A fly-sized flapping robot climbs two upright guide wires. We need the plate that closes each end of its body and rides on those wires; the same plate serves head and tail.

Measure from the body's centreline and its back plane.
- Wires: 0.1 mm diameter, at 1.45 mm to each side, 0.35 mm above the back plane.
- Body sides: two upright sheets, 0.2 mm thick, with outer faces at 1.846 mm. Each ends in a tongue 0.5 mm high, centred 1.61 mm up.
- At the head, a tab 0.1625 mm thick lies inside each tongue, level with it at top and bottom, with 0.015 mm between them, and must be held with it.
- At the tail, the actuator passes over the plate 2.225 mm up, and a cross member of the body is bonded to the plate's rear face.

The wings push the body across the wires with up to 4.4 mN. Every milligram counts. Forty a year.

The plate has to locate two sides and slide on two wires at almost no mass, so it is one flat laser cut in 0.16 mm phenolic laminate.

Each round-ended slot is 0.41 mm wide. That takes a side's tongue and the tab beside it with 0.015 mm of play on each face, which epoxy fills. At the tail the tab's share of the slot stays free. The top edge is at 2.2 mm, just under the actuator.

Below the slots an arch is cut away, and what remains at each end is a hook with a 0.25 mm bar that curls back in to its eye. The back stays open between the eyes, which saves mass. With 2.2 mN at an eye and a lever of 1.1 mm to the bend, the bar sees about 1.5 MPa, against 100 MPa for the sheet.

The eyes are 0.3 mm, so a 0.1 mm wire runs free with 0.1 mm round it. The ring round each eye is 0.2 mm wide.

CAD program (OpenSCAD, mm):

```openscad
// Hook plate. End plate at head and tail; each of its two hooks ends in an eye that rides on a guide wire.
//
// At the head each mortise takes a side's tenon and the end of the ground tab beside it.
// The plate is drawn flat: x from the centreline, y up from the back plane. Names that end in _Z are heights along y.

$fn = 96;

FRAME_T = 0.16;
SIDE_T = 0.2;
FACE_T = 0.06;  // each of the tab's two face sheets
FILM_T = 0.0175;  // polyimide in the middle of the tab
ADHESIVE_T = 0.0125;  // acrylic sheet under each face, and nowhere else
BONDED_T = FILM_T + 2 * ADHESIVE_T;
STRIP_T = BONDED_T + 2 * FACE_T;
PLAY = 0.015;  // on each side of whatever enters a slot; epoxy wicks in once the pieces are home
CORNER_R = 0.09;  // inside corners, a little over half the kerf
STROKE_X = 1.55;
STROKE_Z = 2.05;
STROKE_GAP = 0.38;
SIDE_X = STROKE_X + STRIP_T / 2 + PLAY + SIDE_T / 2;
LEDGE_Z = STROKE_Z - STROKE_GAP / 2;  // the top of the sides' tenons
TENON_H = 0.5;
TENON_Z = LEDGE_Z - TENON_H / 2;
HOOK_TOP_W = 4.3;
HOOK_TOP_Z = 2.2;
HOOK_X = 2.2;
HOOK_R = 0.5;
HOOK_BAR = 0.25;
HOOK_SWEEP = 110;
// the two 0.1 mm guide wires pass just inside the sides
GUIDE_X = 1.45;
GUIDE_Z = 0.35;
GUIDE_EYE_D = 0.3;
ARCH_Z = 1.25;
OUTSIDE_X = SIDE_X + SIDE_T / 2;
BOTH = [1, -1];
ARC_STEPS = 48;
eps = 0.01;

both_tenons = SIDE_T + PLAY + STRIP_T;

// Round-ended slot: its walls locate a tenon's faces, and its ends the tenon's corners.
module mortise(thickness, height) {
    radius = thickness / 2 + PLAY;
    spacing = height + PLAY - 2 * sqrt(pow(radius, 2) - pow(thickness / 2, 2));
    hull()
        for (s = BOTH)
            translate([0, s * spacing / 2])
                circle(radius);
}

// Opening in the back of the end plates, which leaves a hook at each end.
module arch() {
    spring = 2 * HOOK_R - HOOK_BAR;
    rise = ARCH_Z - spring;
    radius = (pow(HOOK_X, 2) + pow(rise, 2)) / (2 * rise);
    half_angle = asin(HOOK_X / radius);

    polygon(concat(
        [for (i = [0:ARC_STEPS])
            let (a = half_angle * (2 * i / ARC_STEPS - 1))
            [radius * sin(a), ARCH_Z - radius + radius * cos(a)]],
        [[HOOK_X, HOOK_R], [-HOOK_X, HOOK_R]]
    ));
    hull()
        for (s = BOTH)
            translate([s * HOOK_X, HOOK_R])
                circle(HOOK_R - HOOK_BAR);
    square([2 * GUIDE_X, 2 * HOOK_R], center = true);
}

module outline() {
    heel = [for (i = [0:ARC_STEPS])
        let (a = -90 + HOOK_SWEEP * i / ARC_STEPS)
        [HOOK_X + HOOK_R * cos(a), HOOK_R + HOOK_R * sin(a)]];
    right = concat(heel, [[HOOK_TOP_W / 2, HOOK_TOP_Z]]);
    left = [for (i = [len(right) - 1:-1:0]) [-right[i][0], right[i][1]]];
    polygon(concat(right, left));
}

module plan() {
    difference() {
        // round the inside corner where each eye meets its hook
        offset(r = -CORNER_R) offset(delta = CORNER_R)
            union() {
                difference() {
                    outline();
                    arch();
                }
                for (s = BOTH)
                    translate([s * GUIDE_X, GUIDE_Z])
                        circle(GUIDE_Z);
            }
        for (s = BOTH) {
            translate([s * GUIDE_X, GUIDE_Z])
                circle(d = GUIDE_EYE_D);
            translate([s * (OUTSIDE_X - both_tenons / 2), TENON_Z])
                mortise(both_tenons, TENON_H);
        }
    }
}

linear_extrude(FRAME_T)
    plan();
```
